On the shaft of a small servo motor, this pinion drives the first wheel of a gear train at up to 32,500 rpm and 1.1 N mm, greased and indoors. The wheel's axis is 5.6 mm away; it has 47 teeth of module 0.2 at 25°, 9.64 mm over the tips, 8.78 mm at the roots and 0.19 mm thick at the pitch circle, and it lies 0.25 to 0.95 mm above the gearbox floor. The shaft ends 2.1 mm above that floor in a straight knurl of 12 ridges, 1.05 mm over the crests, 0.90 mm at the roots and 1.8 mm long; the motor's bush ends at 0.1 mm and another wheel passes at 2.45 mm, and the yearly need is 1,000,000.

Tooth force is small, 1.1/0.9 = 1.2 N, so nylon is strong enough, and it can be moulded with the teeth and bore finished in one shot.

Nine teeth give a 1.8 mm pitch circle at the given centre distance. The wheel's teeth are thin and short, so the pinion takes the space they leave: 0.39 mm thick at the pitch circle and 2.32 mm over the tips. That leaves 0.05 mm of backlash and the same gap at the tips.

The mesh needs only 0.7 mm of length. The pinion is 1.9 mm long so that it covers all but 0.05 mm of the knurl, and it still clears the bush by 0.1 mm and the wheel above by 0.35 mm. Its 0.96 mm bore is 0.09 mm under the crests, so the ridges bite into the nylon and carry the torque. The rim between bore and tooth roots is 0.25 mm. The gate is on the end that faces away from the motor.

The part in CadQuery (millimetres):

```python
"""Motor pinion. z = 0 is its gate end, 2.1 mm above the gearbox floor; +z points down to the motor."""

from math import acos, cos, degrees, pi, radians, sin, tan
import cadquery as cq

STAGE_1 = (0.2, 9, 47, 0.05, 0.5, 1.3, 0.6)
PRESSURE_ANGLE, TIP_GAP = 25, 0.05  # contact ratios over 1.2, and still over 1 with every play taken up
TOOTH_FOOT = 0.4  # modules, height of the round root
MOTOR_PINION_H, MOTOR_PINION_BORE = 1.9, 0.96


def polar(radius, angle):
    return radius * cos(radians(angle)), radius * sin(radians(angle))


def involute_gear(module, teeth, backlash, stoutness, addendum, mate_addendum, phase=0):
    """Outline of a spur gear with fully round roots; a tooth stands on +x, turned by phase pitches."""
    pitch_r, alpha = module * teeth / 2, radians(PRESSURE_ANGLE)
    base_r = pitch_r * cos(alpha)
    tip_r, root_r = pitch_r + module * addendum, pitch_r - module * mate_addendum - TIP_GAP
    foot_r = max(base_r, root_r + TOOTH_FOOT * module)
    thickness = module * (pi / 2 + stoutness) - backlash / 2

    def half(radius):
        roll = acos(min(1, base_r / radius))
        return degrees(thickness / 2 / pitch_r + tan(alpha) - alpha - tan(roll) + roll)

    radii = [foot_r + (tip_r - foot_r) * (k / 4) ** 1.5 for k in range(5)]
    step = 360 / teeth
    outline = cq.Workplane("XY").moveTo(*polar(foot_r, phase * step - half(foot_r)))
    for k in range(teeth):
        middle = (k + phase) * step
        outline = (
            outline.spline([polar(r, middle - half(r)) for r in radii[1:]], includeCurrent=True)
            .threePointArc(polar(tip_r, middle), polar(tip_r, middle + half(tip_r)))
            .spline([polar(r, middle + half(r)) for r in radii[-2::-1]], includeCurrent=True)
            .threePointArc(polar(root_r, middle + step / 2), polar(foot_r, middle + step - half(foot_r)))
        )
    return outline.close()


def pinion(stage):
    """Phased to mesh with its wheel: even pinions turn a gap toward it."""
    module, teeth, _, backlash, stoutness, pinion_addendum, wheel_addendum = stage
    return involute_gear(module, teeth, backlash, stoutness, pinion_addendum, wheel_addendum, 0 if teeth % 2 else 0.5)


result = (
    pinion(STAGE_1)
    .extrude(MOTOR_PINION_H)
    .faces(">Z")
    .workplane(origin=(0, 0, 0))
    .hole(MOTOR_PINION_BORE)
)
```
